A servo motor's rotor carries glued magnets and has to be balanced at both ends without cutting into them. Two like rings do this, and stop the magnets from creeping endwise.
- Seat: a steel shaft, 30.04 mm, with a straight knurl of about 30.2 mm under the front ring; up to 116 °C.
- The front ring fills a 4 mm gap between a shaft collar of 35 mm and the rotor core; the rear one closes the core's other end.
- Core: 66 mm across, with magnets up to 3.4 mm thick on it.
- The rotor is passed through a stator bore of 74 mm.
- Balance weight is added as putty, anywhere round the ring.
- The rotor weighs about 3 kg and turns at 1,500 rpm; 40,000 rings a year.

Steel beside the magnets' ends would draw off some of their flux, so the ring is aluminium, turned from tube, parted off and drilled.

Aluminium grows more than the shaft: by 30 x 11.5e-6 x 96 = 0.033 mm at 116 °C. The bore is therefore 29.95 H7, about 0.07 to 0.09 mm tight on the plain seat when cold, and more than 0.03 mm of grip remains when hot. The front ring also bites on the knurl's crests. Both are pressed on warm.

At 70 mm across, less its chamfer, the ring's flat face laps the magnets by 1.5 mm, and the outside passes the stator bore with 2 mm to spare all round. Twelve holes of 8 mm on a 56 mm circle each hold 200 mm³ of putty, so there is one within 15 degrees of any heavy spot's opposite side. Chamfers of 0.5 mm lead the ring onto its seat.

The balance sets the holes' size. With putty of about 2 g/cm³ a full one adds 0.4 g at 28 mm, or 11.3 g mm, and the six on one side together correct about 44 g mm. Grade G2.5, usual for such motors, allows 2.5 / 157 x 3,000 = 48 g mm, or 24 at each end, so an end that starts at up to 68 g mm can be put right. That is 0.045 mm off centre for half the rotor. Holes of 4 mm would correct only 11 g mm, and so allow a start of 35 g mm or 0.023 mm, which a pressed core and glued magnets can exceed. The 8 mm holes leave 3 mm of wall outside them.

The model, in CadQuery:

```python
"""Balance ring."""

import cadquery as cq

BALANCE_D, BALANCE_BORE, BALANCE_T, BALANCE_PCD, BALANCE_HOLE, BALANCE_HOLES = 70, 29.95, 4, 56, 8, 12  # stays tight on the hot shaft

ring = (
    cq.Workplane("XY")
    .circle(BALANCE_D / 2)
    .circle(BALANCE_BORE / 2)
    .extrude(BALANCE_T)
    .edges("%CIRCLE")
    .chamfer(0.5)
)
holes = (
    cq.Workplane("XY")
    .polarArray(BALANCE_PCD / 2, 0, 360, BALANCE_HOLES)
    .circle(BALANCE_HOLE / 2)
    .extrude(BALANCE_T)
)
ring = ring.cut(holes)  # take balancing putty

result = ring
```
